Behind the ankle of a walking robot, the shin's two side plates have to be held apart and in line. Their inner faces are 156 mm apart. Taking the ankle axis as datum, each plate offers M4 clearance holes 44 mm behind it, at heights of 112.5 and 85.5 mm, and a 4 mm dowel hole between them at 99 mm. When the foot presses on one edge, one plate is pushed up against the other with 420 N. The calf's covers stand on the rear face with four posts, 66 mm to either side, at heights of 108 and 90 mm, and are held by M3 screws. They slope over the part, so nothing may stand higher than 130 mm. Air should pass through toward the driver boards. The yearly number is 20.

A flat bar between the plates is enough: 156 × 36 × 8 mm, milled from 6061-T6, with holes drilled into its ends. The 8 mm leave 2 mm of metal on either side of an M4 thread.

Each end has two M4 threads, 8 mm deep, and between them a hole in which the dowel is pressed. The screws clamp; the dowels fix the height, so that the ankle's bearings in the two plates stay in line.

Two windows of 53 × 18 mm let air through and save weight. They leave a 12 mm strip above and a 6 mm strip below. The upper one is much stiffer and takes about 370 of the 420 N. The 6 mm post between the windows is too slender to keep the strips from turning, so they count as 112 mm long, past both windows. The upper one then bends with 370 × 112 / 2 = 20.7 N m, or 108 MPa, less than half of the 240 MPa at which 6061-T6 yields.

Outside the windows the bar stays solid, and takes the covers' four M3 threads right through.

The part in FreeCAD (millimetres):

```python
"""Short web. Its origin is the middle of its top edge, 117 mm above the ankle axis and 44 mm behind it; +y looks rearward and +z up."""

import FreeCAD as App
import Part
from FreeCAD import Vector

M = {3: 0.5, 4: 0.7}  # thread pitches
DOWEL_TIGHT = 0.01
DOWEL_DEPTH = 6
PLATE_X = 78  # inner faces of the side plates
WEB_T, WEB_END, WEB_CORNER, WEB_DOWEL, WEB_DOWEL_D, COVER_SCREW_X = 8, 9, 4.5, 18, 4, 66
BACKWARD = Vector(0, 1, 0)


def holes(points, into, d, depth):
    return [Part.makeCylinder(d / 2, depth, p, into) for p in points]


def tapped(points, into, m, depth, through=False):
    """Threads at their major diameter; a blind one is drilled three pitches deeper."""
    tools = holes(points, into, m, depth)
    if not through:
        tools += holes(points, into, m - M[m], depth + 3 * M[m])
    return tools


def reamed(points, into, d, depth):
    """For a dowel; a blind hole is drilled a little deeper than it is reamed."""
    return holes(points, into, d, depth) + holes(points, into, round(d - 0.2, 1), depth + 1.2)


def web_points(top, height):
    """Where a web takes the cover's screws, as (x, z)."""
    return [(x, z) for x in (-COVER_SCREW_X, COVER_SCREW_X) for z in (top - WEB_END, top - height + WEB_END)]


height = 36

plate = Part.makeBox(2 * PLATE_X, WEB_T, height, Vector(-PLATE_X, -WEB_T / 2, -height))

tall = height - 18
for x0, x1 in ((-56, -3), (3, 56)):
    window = Part.makeBox(x1 - x0, 2 * WEB_T, tall, Vector(x0, -WEB_T, -12 - tall))
    corners = [e for e in window.Edges if e.BoundBox.YLength > WEB_T]
    plate = plate.cut(window.makeFillet(5.5, corners))

tools = tapped([Vector(x, -WEB_T / 2, z) for x, z in web_points(0, height)], BACKWARD, 3, WEB_T, through=True)
for way in (-1, 1):
    into = Vector(-way, 0, 0)
    screws = [Vector(way * PLATE_X, 0, -drop) for drop in (WEB_CORNER, height - WEB_CORNER)]
    tools += tapped(screws, into, 4, 8)
    tools += reamed([Vector(way * PLATE_X, 0, -WEB_DOWEL)], into, WEB_DOWEL_D - DOWEL_TIGHT, DOWEL_DEPTH)
for tool in tools:
    plate = plate.cut(tool)

result = plate.removeSplitter()
Part.show(result)
```
